Four ball screw slides in a wafer inspection machine share one saddle, 240 a year, which joins carriages, ball nut and load. In mm from its middle and the slide's underside, four carriages of 40 × 20 lie at ±28 along and ±23 across, 22 up, each with M3 threads 3 deep at ±8 by ±7.5; the 12 screw runs 29 up, and its nut, 24 across and 20 long, enters from the motor end, with 4.5 flange holes on a 32 circle at 0, 45, 135 and 180 degrees from horizontal. A fixed cover strip, 68 wide, passes through from 48 to 51 up; the load lies on top, 54 up, with 4.5 holes at ±40.5 across and ±10 or ±36 along, and two 3.02 dowel holes, seen from the motor one 40.5 to the left and 23 beyond the middle, the other 40.5 to the right and 23 short of it; on two slides an encoder head hangs on the left or right, with 3.4 holes at ±9, 30 up; and thrust reaches 900 N, briefly 2,700 N.

The saddle moves with its load, so it is aluminium, milled from 6061 plate and anodised. At 100 long it just covers the carriages, and at 92 wide it leaves a wing on each side of the cover strip.

The strip gets a channel 70 wide and 7 deep, with 1 mm free at each side and below. The wings hold eight M4 threads, for both of the loads' hole patterns, and two 3 mm dowel holes that let a load be put back square. Both flanks are tapped for the encoder head, so there is no left or right version.

Sixteen M3 × 20 screws go down into the carriages. Their heads sit 17.5 above the carriages, so they enter 2.5 of the 3 mm of thread and don't bottom.

The nut has four M4 threads, but the two level with the screw take nearly all its pull: 2,700 / 2 = 1,350 N each, or 154 MPa.

The model, in build123d:

```python
"""Saddle."""

import math
from build123d import *

def grid(us, vs):
    return [(u, v) for u in us for v in vs]


def pair(half, middle=0):
    return (middle - half, middle + half)


def about(centre, points):
    return [(centre[0] + u, centre[1] + v) for u, v in points]


CLEAR = {2: 2.4, 3: 3.4, 4: 4.5, 5: 5.5, 6: 6.6, 8: 9, 12: 13.5}
HEAD = {2: 3.8, 3: 5.5, 4: 7, 5: 8.5, 6: 10, 8: 13}
SNUG = 0.02
CENTRE = ((0, 0),)
CUT = Mode.SUBTRACT
SCREW_Z = 29
SADDLE_L, SADDLE_W, SADDLE_Z, STAGE_H, CHANNEL_Z = 100, 92, 22, 54, 47
COVER_W = 68
WING_Y, FIXING_Y = 40.5, 10
WING_HOLES = grid(pair(36), pair(WING_Y))
RAIL_Y = 23
CARRIAGES = grid(pair(28), pair(RAIL_Y))
CARRIAGE_HOLES = grid(pair(8), pair(7.5))
SADDLE_SEAT_Z = SADDLE_Z + 17.5
BALL_SCREW_D = 12
NUT_D = 24
NUT_HOLES = [polar(16, angle) for angle in (0, 45, 135, 180)]
DOWEL_D = 3
DOWEL_HOLE = 7
DOWELS = [(23, WING_Y), (-23, -WING_Y)]
HEAD_SCREWS = grid(pair(9), [30])


def across(axis, start, end):
    """The sketch plane from which a feature runs between two coordinates along an axis."""
    low, high = sorted((start, end))
    return {"x": Plane.YZ.offset(low), "y": Plane.XZ.offset(-high), "z": Plane.XY.offset(low)}[axis]


def block(x0, x1, y0, y1, z0, z1, mode=Mode.ADD):
    with Locations(((x0 + x1) / 2, (y0 + y1) / 2, (z0 + z1) / 2)):
        Box(abs(x1 - x0), abs(y1 - y0), abs(z1 - z0), mode=mode)


def rounds(d, axis, start, end, at=CENTRE, mode=Mode.ADD):
    with Locations(*[across(axis, start, end).location * Pos(*point) for point in at]):
        Cylinder(d / 2, abs(end - start), align=(Align.CENTER, Align.CENTER, Align.MIN), mode=mode)


def holes(d, axis, start, end, at=CENTRE):
    rounds(d, axis, start, end, at, CUT)


def counterbores(thread, axis, face, seat, end, at):
    holes(CLEAR[thread], axis, face, end, at)
    holes(HEAD[thread] + 1, axis, face, seat, at)


def on_screw(points=CENTRE):
    return about((0, SCREW_Z), points)


def saddle_screws():
    return [point for carriage in CARRIAGES for point in about(carriage, CARRIAGE_HOLES)]


end = -SADDLE_L / 2
with BuildPart() as saddle:
    block(end, -end, *pair(SADDLE_W / 2), SADDLE_Z, STAGE_H)
    block(end, -end, *pair(COVER_W / 2 + 1), CHANNEL_Z, STAGE_H, CUT)
    holes(BALL_SCREW_D + 4, "x", end, -end, on_screw())
    holes(NUT_D + 1, "x", end, end + 22, on_screw())
    holes(4, "x", end, end + 9, on_screw(NUT_HOLES))
    counterbores(3, "z", CHANNEL_Z, SADDLE_SEAT_Z, SADDLE_Z, saddle_screws())
    holes(4, "z", STAGE_H - 12, STAGE_H, WING_HOLES + grid(pair(FIXING_Y), pair(WING_Y)))
    holes(DOWEL_D - SNUG, "z", STAGE_H - DOWEL_HOLE, STAGE_H, DOWELS)
    block(end, -end, *pair(5), SADDLE_Z, SADDLE_Z + 2, CUT)
    for side in pair(SADDLE_W / 2):
        holes(3, "y", side, side - math.copysign(10, side), HEAD_SCREWS)

result = saddle.part
```
